This is the first pulley of a toy car's belt drive, on the motor shaft. Datum is the motor's front face. The shaft is 2 mm across and ends 9 mm out; a boss 6.15 mm across stands 1.6 mm from the face and must not be touched.

The belt is square rubber, 1.2 mm, and has to run 6 mm from the face. It drives a pulley that measures 23.2 mm at mid-belt, and we need at least 4.5 : 1. The motor turns at up to 12,000 rpm, and the belt slips at 0.6 N. The deck lies 7.7 mm below the shaft's axis.

Children push the piece on by hand, without tools, and should be able to place it without measuring. 50,000 a year.

For 4.5 : 1 the belt's middle may run at 5.16 mm at most. I set the groove floor at 3.8 mm, so it runs at 5.0 and the ratio is 4.64. That leaves 0.88 mm of wall over the bore.

The piece is polypropylene, moulded between two slides that form the groove. The rim is 6.5 mm across and 3.6 wide. The groove is 1.35 mm deep and opens from 1.25 to 2.2 mm, so the whole belt lies inside it and finds its way in.

With a short conical nose the length is 4.8 mm. Pushed on, nose outward, until it is flush with the shaft's end, the pulley puts the belt at 6 mm and stays 2.6 mm off the boss. So nothing needs measuring.

A 2.04 mm bore slides on the shaft, and a land of 1.94 mm, 1.2 long, grips it. It has to hold 0.6 x 2.5 = 1.5 mN m.

The model, in FreeCAD:

```python
"""Motor pulley. z = 0 is the rim's inner end, 4.2 mm out from the motor's front face; +z points outward, to the nose."""

import FreeCAD as App
import Part
from FreeCAD import Vector

SLIDE_D, RAMP_L = 2.04, 0.2  # the bore that keeps the pulley square, and its ramp to the land
PRESS_D, PRESS_L = 1.94, 1.2  # the land that grips the shaft
LEAD_IN = 0.3
GROOVE_FLOOR_W = 1.25
MOTOR_PULLEY_D, MOTOR_PULLEY_FLOOR_D, MOTOR_PULLEY_W, MOTOR_PULLEY_MOUTH_W = 6.5, 3.8, 3.6, 2.2
NOSE_D, NOSE_L = 4, 1.2


def socket_outline(depth, d, land):
    """The side of the bore, with z counted inward from the nose's end: lead-in, sliding bore, and the land, which stops a lead-in short of the end where the shaft enters."""
    grip = depth - LEAD_IN - land
    return [(SLIDE_D / 2 + LEAD_IN, 0), (SLIDE_D / 2, LEAD_IN), (SLIDE_D / 2, grip - RAMP_L), (d / 2, grip), (d / 2, depth - LEAD_IN)]


def bore_outline(length):
    """The inner side of a pulley's section, from z = length down to 0: lead-in, sliding bore, the land under the rim, lead-in."""
    return [*[(r, length - z) for r, z in socket_outline(length, PRESS_D, PRESS_L)], (PRESS_D / 2 + LEAD_IN, 0)]


def rim_outline(d, floor_d, width, mouth):
    """The outer side of a pulley's section, from z = 0 up."""
    mid = width / 2
    return [(d / 2, 0), (d / 2, mid - mouth / 2), (floor_d / 2, mid - GROOVE_FLOOR_W / 2),
            (floor_d / 2, mid + GROOVE_FLOOR_W / 2), (d / 2, mid + mouth / 2), (d / 2, width)]


length = MOTOR_PULLEY_W + NOSE_L
outline = [*rim_outline(MOTOR_PULLEY_D, MOTOR_PULLEY_FLOOR_D, MOTOR_PULLEY_W, MOTOR_PULLEY_MOUTH_W),
           (NOSE_D / 2, length), *bore_outline(length)]
points = [Vector(r, 0, z) for r, z in outline]
section = Part.Face(Part.makePolygon(points + points[:1]))
wheel = section.revolve(Vector(0, 0, 0), Vector(0, 0, 1), 360)

result = wheel
Part.show(result)
```
